Design the terminal at each end of a chain of three AA cells in a toy. One touches a cell's plus pip; on the other a coil spring, 4.6 mm across, is soldered. Each also takes a wire, 0.9 mm over its insulation.

Datum: the underside of the battery box's roof, at the cell's centre line. The cell's axis lies 7.4 mm below it. The terminal stands flat against the end wall and is held by a slot in the roof, 3.0 x 0.5 mm, through 1.6 mm of plastic. Beside the plus terminal stand two shoulders, 9.2 mm apart and 1.2 proud of the end wall. They must stay at least 0.6 proud of the terminal, so that a reversed cell can't touch it.

The current is 0.4 A, with 1.3 A for a moment at each start. Damp hands and old cells are to be expected. We need 200,000 a year.

Brass strip, 0.5 mm thick, fills the slot and leaves the shoulders 0.7 mm proud of the contact. It solders well, and a nickel coat keeps the touching face from tarnishing. The piece stays flat, so one stamping gives the whole form.

The plate is 9 mm wide, which passes between the shoulders with 0.1 mm at each side. It reaches 12 mm down from the roof. The cell's axis at 7.4 then meets it well inside its edges, with room for the spring.

A tag 5 mm long goes up through the roof. At 3.09 mm it is 0.09 wider than the slot, so it grips when pressed in, and its rounded tip leads it. The square shoulders of the plate stop it against the roof.

The tag has a 1 mm eye, centred 3.4 mm up and so clear of the 1.6 mm roof. The stripped wire is soldered there, which also keeps the contact from dropping out.

The part in build123d (millimetres):

```python
"""End contact, drawn lying flat: the origin is the brief's datum, and +Y points up through the roof."""

import math
from build123d import *

def both(half):
    """A half outline and its mirror image; corners are (a, b) or (a, b, radius)."""
    return half + [(-p[0], *p[1:]) for p in reversed(half) if p[0]]


GRIP = 0.09
CELL_PITCH = 14.9
CONTACT_T, CONTACT_HIGH, TAG = 0.5, 12, (3, 5, 3.6)
CUT = Mode.SUBTRACT


def PLAN(x, y, z):
    return Vector(x, y, z)


def outline(view, height, corners):
    """A closed wire of lines and corner arcs."""
    ring, edges, spans = [view(*p[:2], height) for p in corners], [], []
    for k, p in enumerate(corners):
        here, a, b = ring[k], ring[k - 1] - ring[k], ring[(k + 1) % len(ring)] - ring[k]
        if p[2:] and p[2]:
            half = math.radians(a.get_angle(b)) / 2
            leg = min(p[2] / math.tan(half), 0.47 * a.length, 0.47 * b.length)
            a, b = a.normalized(), b.normalized()
            crown = here + (a + b).normalized() * (leg * (1 - math.sin(half)) / math.cos(half))
            spans.append((here + a * leg, crown, here + b * leg))
        else:
            spans.append((here,))
    for span, after in zip(spans, spans[1:] + spans[:1]):
        edges += [Edge.make_three_point_arc(*span)] if len(span) == 3 else []
        edges.append(Edge.make_line(span[-1], after[0]))
    return Wire(edges)


def contact_outline(cells):
    half, tag = (cells - 1) * CELL_PITCH / 2 + 4.5, (TAG[0] + (GRIP if cells == 1 else -0.1)) / 2
    return both([(half, -CONTACT_HIGH, 1), (half, 0, 1), (tag, 0), (tag, TAG[cells], 0.6)])


def contact_hole(cells):
    """The eye that takes the wire: its centre and its diameter."""
    return (0, TAG[1] - 1.6 if cells == 1 else -1), 1


cells = 1

hole, d = contact_hole(cells)
with BuildPart() as plate:
    with BuildSketch():
        add(Face(outline(PLAN, 0, contact_outline(cells))))
        with Locations(hole):
            Circle(d / 2, mode=CUT)
    extrude(amount=CONTACT_T, dir=(0, 0, 1))

result = plate.part
```
